Two rubber blades wipe a window, side by side, with wash water between them. This part shuts one end of that space, so that the water stays in until it is sucked up.

- Datum: the glass, midway between the blades.
- The blades' inner faces stand at ±52.5 mm from 6 to 17 mm above the glass, and at ±51 mm from 17 to 21. Below 6 mm they taper away, to ±53.6 at the glass.
- It lies on the flat end plate of the head, which has M4 threads at ±28 mm, 32 mm up. The plate's lower edge is 12 mm up between ±26 mm, and rises to 21 mm up at ±34. A 2 mm metal strip clamps it from 21 to 39 mm up.
- It slides along the glass at 0.2 m/s, and must give way to grit and uneven panes.
- Water, detergent, sun.
- 600 a year.

The seal must touch the glass and still yield, so it is a flat piece of 2 mm EPDM rubber, which stands up to water, detergent and sun. Below the clamping strip, 22 mm hang free to bend outward over grit. Toward the head, the end plate backs the middle, and only the lowest 13 mm can bend there.

Its outline follows the blades with 0.1 mm at each side: 104.8 mm wide up to a height of 16.9, and 101.8 above that, where the blades are thicker. The lower edge is straight, and on the free seal it lies 1 mm lower than the glass. An edge level with the blades' edges would only just reach the glass, with nothing to spare: a hollow in the pane, or a seal cut slightly short, would open a slit under the whole width. With the extra 1 mm, the seal stands slightly bent against the glass, and makes up for as much.

I keep the sides straight down to the glass, although the blades taper there. That leaves a small wedge at each corner, 1.2 mm wide at the bottom. A seal cut to the taper would push the blade's edge aside whenever it bends, and the blade would leave a streak. The small leak is the lesser fault.

The top reaches 44 mm, 5 mm past the strip, so the whole strip bears on rubber. Two 4.5 mm holes take the screws. One simple die cuts outline and holes together, and the piece fits either end.

The model, in FreeCAD:

```python
"""End seal. Closes the room between the blades, so that little water runs off their ends.

Drawn lying flat: x runs from blade to blade, y is the height above the glass, and z the thickness.
"""

import FreeCAD as App
import Part
from FreeCAD import Vector

CLEAR = {3: 3.4, 4: 4.5, 5: 5.5, 6: 6.6, 8: 9}
SHEET = 2
BLADE_Y = 54
BRUSH_D = 70
BRUSH_BITE = 3  # a brush turns between the blades and reaches 3 mm past the glass; the screws lie level with its axis
BRUSH_Z = BRUSH_D / 2 - BRUSH_BITE
SEAL_BITE = 1  # drawn free, the seal reaches so far past the glass, which bends it
TOP = BRUSH_Z + 12


def mirrored(half):
    """A whole plan from its right half."""
    return [*half, *[(-x, y) for x, y in half[::-1] if x]]


SEAL_SCREWS = [(-28, BRUSH_Z), (28, BRUSH_Z)]

plan = mirrored([(BLADE_Y - 3.1, TOP), (BLADE_Y - 3.1, 16.9), (BLADE_Y - 1.6, 16.9), (BLADE_Y - 1.6, -SEAL_BITE)])
points = [Vector(x, y, 0) for x, y in plan]
seal = Part.Face(Part.makePolygon(points + points[:1])).extrude(Vector(0, 0, SHEET))

# round the two upper corners
corners = [
    e for e in seal.Edges
    if abs(e.CenterOfMass.y - TOP) < 0.01 and abs(e.CenterOfMass.z - SHEET / 2) < 0.01
]
seal = seal.makeFillet(3, corners)

for x, y in SEAL_SCREWS:
    seal = seal.cut(Part.makeCylinder(CLEAR[4] / 2, SHEET + 2, Vector(x, y, -1)))

result = seal
Part.show(result)
```
